Two blades hang on the pins of a quadcopter's rotor hub, and this part keeps them there. The owner takes it off to change a blade, with one small screwdriver.

Datum is the top of the hub's central boss, 4.5 mm across, on the rotor axis:
- the boss has a pilot for a 1.4 mm screw, 3.2 mm deep;
- two blade pins, 2.3 mm at the tip, stand 6.6 mm either side of the axis and end at 0.9 mm;
- the blades' eyes, 6.2 mm across, reach up to 0.2 mm and must stay free to turn;
- another arm passes over at 5.3 mm when the aircraft folds.

Each blade lifts with about 0.28 N and pulls its pin outward with 11 N, at 9,100 rpm. The part must not work round on the hub. There are four per aircraft, 400,000 a year.

One central screw is the least that can hold the plate, so something else must stop it turning. Two collars on its underside fit over the blade pins with 2.45 mm holes. They key the plate and steady the pin tips against the blades' pull. The holes are blind, so the top stays closed.

The collars end 0.3 mm above the boss. That is 0.1 mm over the blades' eyes: close enough to keep them level, and free enough to let them swing. A middle boss rests on the hub, so tightening the screw can't clamp the blades.

The plate is 20.2 × 7 mm and 1.1 mm thick, with rounded top edges. A 3 mm counterbore sinks the screw's head flush and leaves a 0.9 mm floor under it. Overall it stands 2.1 mm high, well under the passing arm. It is moulded in ABS.

The part in CadQuery (millimetres):

```python
"""Hub plate. Keeps the blades on; the hub's pins key it. z = 0 lies on the hub's boss."""

import cadquery as cq

CLEAR = 1.6
SINK = 3.1
HUB_L = 20.2
HUB_W = 7
BLADE_Z = 5.9
HUB_TOP = 9.3
PIN_X = 6.6
PIN_D = 2.4
EYE_H = 3
HUB_SEAT_Z = 7.2
PLATE_T = 1.1
PLATE_FLOOR = 0.9


def pin(x, y, d, z0, z1):
    return cq.Workplane("XY", origin=(x, y, z0)).circle(d / 2).extrude(z1 - z0)


top = HUB_TOP - HUB_SEAT_Z
plate = (
    cq.Workplane("XY", origin=(0, 0, top - PLATE_T))
    .slot2D(HUB_L, HUB_W)
    .extrude(PLATE_T)
    .faces(">Z")
    .edges()
    .fillet(0.4)
)
plate = plate.union(pin(0, 0, 4.8, 0, top - PLATE_T))
for s in (1, -1):
    plate = plate.union(pin(s * PIN_X, 0, PIN_D + 2, BLADE_Z + EYE_H / 2 + 0.1 - HUB_SEAT_Z, top - PLATE_T))
    plate = plate.cut(pin(s * PIN_X, 0, PIN_D + 0.05, 0, top - PLATE_T))

result = (
    plate.copyWorkplane(cq.Workplane("XY", origin=(0, 0, top)))
    .pushPoints([(0, 0)])
    .cboreHole(CLEAR, SINK - 0.1, top - PLATE_FLOOR)
)
```
